- Carries a glass code disc on the end of a motor shaft. The disc must run true within 0.005 mm, and be turned to the motor's poles before it is locked.
- Datum: the shaft's end face, z = 0, rearward positive.
- Shaft: 7.98 mm across for 9.5 mm ahead of its end, with an M3 thread 7.5 mm deep. A 0.5 mm shim lies on the end face.
- Disc: bore 9 mm, 1 mm thick, front face at z = 3.35.
- A fixed carrier surrounds the hub with a 14.8 mm hole from z = −4.5 to −2.7.
- A board at z = 5.5 has a 7.5 mm hole on the axis, for access to the M3 thread.
- The hub is turned by a tool from the side, between carrier and board.
- Up to 5000 rpm and about 100 °C; 30,000 a year.

Everything that matters here is round and coaxial, so the hub is turned from 6061 bar, with the disc's seat finished in a collet.

Its 8 mm bore has 0.02 mm of play on the shaft and covers 5.5 mm of its length. That guides the hub, yet lets it turn for phasing. One M3 screw through the 4 mm end wall then clamps it against the shim. The screw is reached through the board's hole.

The body is 14 mm across, 0.4 mm a side inside the carrier. Behind it a step of 8.92 mm enters the disc. The 0.08 mm of play is deliberate: the disc is nudged until its track runs true, and then glued to the shoulder. No turned fit alone would promise 0.005 mm.

Left where it happens to lie, the hub would miss that limit: its play lets it sit 0.01 mm off the axis, and the track then runs out by 0.02 mm. So the disc is glued true to the 14 mm body within 0.002 mm, and the hub is trued on the shaft. After phasing, with the screw lightly set, the hub is tapped until that body runs within 0.003 mm on the turning shaft, which makes 0.005 mm in all. The gauge's tip reaches the body from the side, in the 6 mm between carrier and disc, and rests behind the spanner holes. Then the screw is tightened and the body's run is read again; if it has passed 0.003 mm, the screw is eased and the hub tapped once more. That is handwork on every motor, but a closer bore would spare it only with less than 0.003 mm of play, which turned parts don't hold in series.

Two 2 mm holes, 1.6 mm deep, take a pin spanner. They lie 1 mm ahead of the shaft's end, in the open space behind the carrier.

The part in build123d (millimetres):

```python
"""Disc hub. Z runs rearward from its front face, which lies 5.5 mm ahead of the shaft's end.

A name that ends in _AT is a distance behind the motor's mounting face; the shaft ends at TAIL_AT.
"""

from build123d import *

CLEAR = {2: 2.4, 2.5: 2.9, 3: 3.4}
STUB_D = 8
TAIL_AT = 134.5
BOND = 0.04
DISC_BORE = 9
DISC_T = 1
BOARD_AT = 140
SENSOR_H, OPTICAL_GAP = 1, 0.15  # at 850 nm the lines keep 87 % of their contrast over this gap
DISC_AT = BOARD_AT - SENSOR_H - OPTICAL_GAP - DISC_T
DISC_HUB_D, DISC_HUB_AT, DISC_HUB_L = 14, 129, 10  # after phasing, its outside is trued on the turning shaft within 0.003
SPANNER_HOLE_D, SPANNER_HOLE_L, SPANNER_HOLE_Z = 2, 1.6, 4.5  # to turn the hub to the poles
SHIM = (3, 6, 0.5)  # DIN 988; its thickness is chosen to set the optical gap within 0.05


def outline(*points, on=Plane.XZ, radius=0):
    """A closed polygon; on XZ it is the half section (r, z) of a round piece."""
    with BuildSketch(on) as s:
        Polygon(*points, align=None)
        if radius:
            fillet(s.vertices(), radius)
    return s.sketch


def from_top(x, y, z):
    return Pos(x, y, z) * Rot(-90, 0, 0)


seat, floor = DISC_AT - DISC_HUB_AT, TAIL_AT + SHIM[2] - DISC_HUB_AT
with BuildPart() as p:
    revolve(outline((STUB_D / 2 + 0.3, 0), (DISC_HUB_D / 2, 0), (DISC_HUB_D / 2, seat), (DISC_BORE / 2 - BOND, seat),
                    (DISC_BORE / 2 - BOND, DISC_HUB_L - 0.3), (DISC_BORE / 2 - BOND - 0.3, DISC_HUB_L), (CLEAR[3] / 2, DISC_HUB_L),
                    (CLEAR[3] / 2, floor), (STUB_D / 2, floor), (STUB_D / 2, 0.3)), Axis.Z)
    with Locations([Rot(0, 0, a) * from_top(0, DISC_HUB_D / 2, SPANNER_HOLE_Z) for a in (0, 180)]):
        Hole(SPANNER_HOLE_D / 2, SPANNER_HOLE_L)

result = p.part
```
